To drill to a set depth, our drill press has a rod that travels down with the spindle, and two thin M10 nuts on it that land on a fixed lug. You have the rod.

It stands on a plastic ear, which is the datum. The ear is 3.5 mm thick with a 6.2 mm hole; below it there is room for a 1.6 mm washer and an M6 lock nut. The lug has a 10.5 mm hole, and its top is 36 mm above the datum with the spindle up. The stroke is 50 mm, and the nuts, 5 mm each, must allow all of it. On top sits a plastic pointer with a 6.42 mm blind hole, 5.8 mm deep, which must not turn or lift off.

A hard pull at the handles puts 700 N on the stop. We make 5,000 presses a year, with one rod each.

The length follows from the stroke: 36 mm to the lug, 50 mm of travel and 10 mm for both nuts make 96 mm of M10 thread.

When the nuts land, the rod is pulled upward out of its ear. An M6 stud, 12.7 mm long, passes through ear and washer and into the lock nut's nylon ring. 700 N on its 20 mm² is 35 N/mm², so soft steel is plenty. The step from M10 to M6 makes a shoulder that stands on the ear, and the lock nut clamps against it.

At the top a knurled peg, 6.5 mm thick and 5.3 mm long, presses into the pointer and keeps it from turning. All steps get smaller toward the ends, which suits turning: stud and peg are turned on 9 mm bar, which leaves the shoulder square, and the threads are rolled. Heading would save the chips, but it takes several blows, as an open die takes off only about 30% of the section at a time: the peg loses half and needs two, the stud loses 65% and needs three, and one more squares the shoulder. The chips weigh only 5 g a rod, and at 5,000 a year that doesn't pay for the dies.

CAD program (build123d, mm):

```python
"""Depth rod. M10, with an M6 stud under the shoulder that stands on the guard collar's plastic ear, and a knurled peg for the pointer."""

from build123d import *

Z = Vector(0, 0, 1)
QUILL_Z = 341
DEPTH_ROD_D = 10
DEPTH_STUD_D = 6
DEPTH_STUD = 12.7
POINTER_PEG_D = 6.5
POINTER_PEG = 5.3
POINTER_Z = 450
GUARD_COLLAR_H = 13


def outline(plane, *corners):
    """A polygon; a corner's third number rounds it."""
    with BuildSketch(plane) as sketch:
        with BuildLine():
            Polyline(*[c[:2] for c in corners], close=True)
        make_face()
        for u, v, radius in (c for c in corners if len(c) == 3 and c[2]):
            fillet(sketch.vertices().sort_by_distance((u, v, 0))[0], radius)
    return sketch.sketch


def turned(*profile, at=(0, 0, 0), way=Z, mode=Mode.ADD):
    """Revolves (radius, height) corners about an axis."""
    frame = Plane(at, z_dir=way)
    revolve(outline(Plane(at, x_dir=frame.x_dir, z_dir=-frame.y_dir), *profile), Axis(at, way), mode=mode)


DEPTH_ROD_Z = QUILL_Z + GUARD_COLLAR_H
DEPTH_ROD_LENGTH = POINTER_Z - DEPTH_ROD_Z


def depth_rod_profile(rod=DEPTH_ROD_D, stud=DEPTH_STUD_D):
    top, peg = DEPTH_ROD_LENGTH, POINTER_PEG_D / 2
    return [(0, -DEPTH_STUD), (stud / 2 - 0.5, -DEPTH_STUD), (stud / 2, 0.5 - DEPTH_STUD), (stud / 2, 0), (rod / 2, 0), (rod / 2, top - 0.5), (rod / 2 - 0.5, top),
            (peg, top), (peg, top + POINTER_PEG - 0.5), (peg - 0.3, top + POINTER_PEG), (0, top + POINTER_PEG)]


with BuildPart() as rod:
    turned(*depth_rod_profile())

result = rod.part
```
